Twenty-four data cables leave jacks held 117 mm in front of this part's middle, and each must be tied down on it with its own 2.5 mm tie. Its ends hang under two steel arms, whose flat lips, from x ±209.5 outward, have their undersides at z 0; measured from the midpoint between them (x right, y rearward, z up), 3 mm rivets pass at x ±214.5, y ±11, the jacks stand in sixes at 17.4 pitch about x ±53.5 and ±160.5, and the rack leaves x ±225, z down to −10.2 and y up to 43. In a dry cabinet, each of the 30,000 made a year must carry 50 N of cable with under 3 mm of sag, and 100 N sideways.

Sag over the 429 mm between rivets decides the section. A flat strip would hang tens of millimetres, so both long edges of a 38 mm deck are folded down to a depth of 9 mm. Through a window that leaves about 390 mm⁴: 5 × 50 × 429³ / (384 × 210,000 × 390) = 0.6 mm. The folds also give the cables round edges to run over.

It is 1.5 mm S235 from a progressive die, nickel plated, with cut edges coined 0.3 mm for the cables' sake.

Four windows, 97 × 15 mm, each leave six T-shaped tie points. A neck 5.5 mm wide and 4.5 mm long takes the tie, and a 9 mm head keeps it on. Their pitch is 16.5 mm, so no tie point is more than 2.3 mm out of line with its jack. The windows stop 3.9 mm short of the rivet holes, which keeps the ends solid where the sideways load passes into the arms.

The part in CadQuery (millimetres):

```python
"""Cable bar."""

import cadquery as cq

T = 1.5  # sheet thickness
REAR_R = 1.5
CORNER_R = 3
BREAK_R = 0.8
COIN = 0.3  # coined edge break
RIVET_D = 3
GROUPS, GROUP_PITCH = 4, 107
PORTS = 6
FLANGE_L = 441
ARM_X = FLANGE_L / 2
BAR_W = 38
BAR_LIP_H = 9
RIVET_X, RIVET_PITCH, RIVET_HOLE_D = ARM_X - 2 * RIVET_D, 22, 3.2
WINDOW_L, WINDOW_W, WINDOW_R = 97, 15, 2
WINDOW_Y = -4  # front edge, from the middle of the bar
TIE_PITCH, NECK_W, NECK_L, HEAD_W, HEAD_L = 16.5, 5.5, 4.5, 9, 4.5


def row(count, pitch, middle=0):
    return [middle + (i - (count - 1) / 2) * pitch for i in range(count)]


GROUP_XS = row(GROUPS, GROUP_PITCH)
TIE_XS = [x for group in GROUP_XS for x in row(PORTS, TIE_PITCH, group)]


def block(width, height, radius):
    """Full-length block standing on the lips' lower edge, its top edges rounded."""
    return (
        cq.Workplane("XY", origin=(0, 0, -BAR_LIP_H))
        .box(FLANGE_L, width, height, centered=(True, True, False))
        .edges("|X and >Z")
        .fillet(radius)
    )


def is_rim(edge):
    """Edges between the cut faces of a stamping and the two sides of its sheet."""
    if edge.geomType() != "LINE":
        return True
    across_sheet = abs(edge.Length() - T) < 0.01
    bend_line = abs(edge.Length() - FLANGE_L) < 0.01
    return not (across_sheet or bend_line)


# The cables are tied down on it; origin in the middle of the deck's top
# deck and stiffening lips
bar = (
    block(BAR_W, BAR_LIP_H, REAR_R + T)
    .cut(block(BAR_W - 2 * T, BAR_LIP_H - T, REAR_R))
    .edges("|Y and <Z")
    .fillet(CORNER_R)
)

# a T for a cable tie behind each port
necks = (
    cq.Workplane("XY")
    .pushPoints([(x, WINDOW_Y + NECK_L / 2) for x in TIE_XS])
    .rect(NECK_W, NECK_L)
    .extrude(-T)
)
heads = (
    cq.Workplane("XY")
    .pushPoints([(x, WINDOW_Y + NECK_L + HEAD_L / 2) for x in TIE_XS])
    .rect(HEAD_W, HEAD_L)
    .extrude(-T)
)
windows = (
    cq.Workplane("XY")
    .pushPoints([(x, WINDOW_Y + WINDOW_W / 2) for x in GROUP_XS])
    .rect(WINDOW_L, WINDOW_W)
    .extrude(-T)
    .edges("|Z")
    .fillet(WINDOW_R)
    .cut(necks)
    .cut(heads)
    .edges("|Z")
    .filter(lambda e: min(abs(e.Center().x - x) for x in TIE_XS) < HEAD_W / 2 + 0.1)
    .fillet(BREAK_R)
)
rivet_holes = (
    cq.Workplane("XY")
    .rarray(2 * RIVET_X, RIVET_PITCH, 2, 2)
    .circle(RIVET_HOLE_D / 2)
    .extrude(-T)
)

result = bar.cut(windows).cut(rivet_holes).edges().filter(is_rim).chamfer(COIN)
```
